When a damper reaches full extension, a flat steel plate 30 mm across strikes its end stop with up to 6 kN. I need the cushion between them.

It lives in a recess in an aluminium spacer. With the recess floor as datum, the recess is 30 mm across and 4 mm deep. An undercut 31.2 mm across runs from the floor to 2 mm. The floor has an 18 mm hole, through which a 16 mm rod slides. The plate must never hit the spacer's rim at 4 mm.

The cushion works in hot damper oil and starts from −30 °C. It must stay in place when the plate moves away, and go in without tools or adhesive. One per damper, 20,000 a year.

The cushion takes a repeated blow in oil and has to hold itself in, so I injection mould a plain ring in TPU of 95 Shore A.

It is 8 mm high. Half sits in the recess and half stands out, so the plate has 4 mm of cushion to squeeze before it could reach the rim. The bore is 18 mm at its narrowest, 1 mm clear of the rod a side, and the floor backs the ring over its whole face. The smallest section is about 424 mm², so 6 kN gives 14 MPa. The squeeze at that load is to be tested.

A bead 31 mm across at the foot snaps past the 30 mm mouth, 0.5 mm a side, and sits in the undercut with a little play. Its lower half slopes, which leads it in. Outside and bore taper slightly so that the ring leaves the mould.

CAD program (CadQuery, mm):

```python
"""Top-out bumper. Its bead snaps behind the spacer's lip."""

import math
import cadquery as cq

FINE_W = 2
SPACER_BORE = 18
BUMPER_D = 30
BUMPER_H = 8
BUMPER_BEAD = 0.6
BUMPER_PLAY = 0.2
DRAFT = 3
SLOPE = math.tan(math.radians(DRAFT))


def half_section(*points):
    """Half section through (diameter, z) points."""
    return cq.Workplane("XZ").polyline([(d / 2, z) for d, z in points]).close()


d, bead_h, lean = BUMPER_D - BUMPER_PLAY, FINE_W - BUMPER_PLAY, SLOPE * BUMPER_H
bumper = half_section(
    (SPACER_BORE + lean, 0),
    (d, 0),
    (d + 2 * BUMPER_BEAD, bead_h / 2),
    (d + 2 * BUMPER_BEAD, bead_h),
    (d, bead_h),
    (d - lean, BUMPER_H),
    (SPACER_BORE, BUMPER_H),
).revolve(360, (0, 0), (0, 1))

result = bumper
```
